The rotating ring of a rim-driven boat thruster carries blades inside, magnets outside and a bearing ring on each end. Sizes are from mid-length on the axis. Five blade feet seat at 170 mm radius, each with four M6 × 16 screws at ±31° and ±39 mm through 6 mm of foot, and a 4 × 10 mm dowel at +46 mm that stands 2.7 mm proud. Steel arcs, 172.9 to 180.9 mm in radius and 64.6 mm long, carry magnets up to 187 mm radius; a 1 mm wrap ends at 188.5 mm. The stainless bearing rings sit on 0.5 mm shims at ±63.5 mm, each with ten M5 screws on 177.5 mm radius. Their 10 mm skirts have a 185.6 mm inner radius and must not touch this part. It turns at up to 1,200 rpm in sea water with 205 N m and 3,600 N, and no water may reach the magnets. 120 a year.

Water must not creep to the magnets, so every hole is blind. The M6 holes stand beside the magnet channel, where the wall is 17.5 mm thick, and end 3.5 mm under the surface.

The part is milled from 6061-T6 tube, then hard anodised and painted. The channel is 65 mm wide and leaves a 2.8 mm wall at its floor. 205 N m shears that wall with only 0.4 MPa, and 3.5 mm of metal stay between channel and screw holes.

Beyond the channel the surface at 187.5 mm radius runs on for 21 mm on each side, so the wrap laps far over the joint. Both ends then step down to 185 mm radius under the bearing rings' skirts. A groove at 184 mm radius takes a fabric strip, 4 mm wide and 1.55 mm thick, which centres the stainless skirt and keeps 0.6 mm between it and the aluminium.

CAD program (FreeCAD, mm):

```python
"""Rotor housing. All its holes are blind, so that no water gets under the wrap."""

import FreeCAD as App
import Part
from FreeCAD import Vector

PITCH = {4: 0.7, 5: 0.8, 6: 1.0, 8: 1.25, 10: 1.5}  # ISO metric coarse
TAP_DRILL = {4: 3.3, 5: 4.2, 6: 5.0, 8: 6.8, 10: 8.5}
DRILL_POINT = 0.3  # of the diameter, at 118 degrees
LEAD = 0.5  # lead-in and edge chamfer
ROTOR_IN_R = 170
ROTOR_HALF = 63.5
CHANNEL_R, CHANNEL_HALF, WRAP_R = 172.8, 32.5, 187.5
STEP_R, STEP_Z = 185, 53.5  # under the bearing ring's skirt; the wrap runs from step to step
STRIP_R = 184
STRIP_W = 4
STRIP_Z = 57
STRIP_PLAY = 0.2
RUNNER_SCREWS = 10
RUNNER_SCREW_R = 177.5
RUNNER_THREAD = 12
BLADES = 5
BLADE_SCREW_ANGLE, BLADE_SCREW_Z = 31, 39
BLADE_THREAD = 12
DOWEL_D, DOWEL_L, DOWEL_Z, DOWEL_PROUD, DOWEL_PLAY = 4, 10, 46, 2.7, 0.2  # off centre, so that no blade fits back to front

X, Y, Z = Vector(1, 0, 0), Vector(0, 1, 0), Vector(0, 0, 1)


def pos(x, y, z):
    return App.Placement(Vector(x, y, z), App.Rotation())


def rot(axis, angle):
    return App.Placement(Vector(0, 0, 0), App.Rotation(axis, angle))


def around(count):
    return [rot(Z, k * 360 / count) for k in range(count)]


def section(*points):
    """A closed (r, z) outline to revolve about Z."""
    corners = [Vector(r, 0, z) for r, z in points]
    return Part.Face(Part.makePolygon(corners + corners[:1]))


def drilled_depth(size, thread):
    return thread + 2 * PITCH[size]


def tapped(size, thread):
    """A blind tapped hole that goes down from z = 0."""
    depth = drilled_depth(size, thread)
    hole = Part.makeCylinder(size / 2, thread + 1, Vector(0, 0, -thread))
    return hole.fuse(Part.makeCylinder(TAP_DRILL[size] / 2, depth, Vector(0, 0, -depth)))


def blind(d, depth):
    """A plain hole that goes down from z = 0 and ends in the drill's point."""
    outline = section((0, 1), (d / 2, 1), (d / 2, -depth), (0, -depth - DRILL_POINT * d))
    return outline.revolve(Vector(0, 0, 0), Z, 360)


def radial(r, angle, z):
    """A place on a cylinder about Z, its own z pointing to the axis."""
    return rot(Z, angle) * pos(r, 0, z) * rot(Y, -90)


def placed(shape, places):
    return [shape.transformed(place.toMatrix()) for place in places]


RUNNER_HOLES = [turn * pos(RUNNER_SCREW_R, 0, 0) for turn in around(RUNNER_SCREWS)]
BOTH_ENDS = [rot(Y, 0), rot(Y, 180)]
BLADE_PLACES = around(BLADES)


def blade_screws(r):
    return [radial(r, 90 + a, z) for a in (-BLADE_SCREW_ANGLE, BLADE_SCREW_ANGLE) for z in (-BLADE_SCREW_Z, BLADE_SCREW_Z)]


def dowel(r):
    return radial(r, 90, DOWEL_Z)


c, groove = LEAD, STRIP_Z + STRIP_W + STRIP_PLAY
half = [(CHANNEL_R, CHANNEL_HALF), (WRAP_R, CHANNEL_HALF), (WRAP_R, STEP_Z), (STEP_R, STEP_Z), (STEP_R, STRIP_Z), (STRIP_R, STRIP_Z), (STRIP_R, groove),
        (STEP_R, groove), (STEP_R, ROTOR_HALF - c), (STEP_R - c, ROTOR_HALF), (ROTOR_IN_R + c, ROTOR_HALF), (ROTOR_IN_R, ROTOR_HALF - c)]
rotor = section(*half, *[(r, -z) for r, z in half[::-1]]).revolve(Vector(0, 0, 0), Z, 360)

holes = placed(tapped(6, BLADE_THREAD), [place * hole for place in BLADE_PLACES for hole in blade_screws(ROTOR_IN_R)])
holes += placed(blind(DOWEL_D, DOWEL_L - DOWEL_PROUD + DOWEL_PLAY), [place * dowel(ROTOR_IN_R) for place in BLADE_PLACES])
holes += placed(tapped(5, RUNNER_THREAD), [end * pos(0, 0, ROTOR_HALF) * hole for end in BOTH_ENDS for hole in RUNNER_HOLES])

result = rotor.cut(holes)
Part.show(result)
```
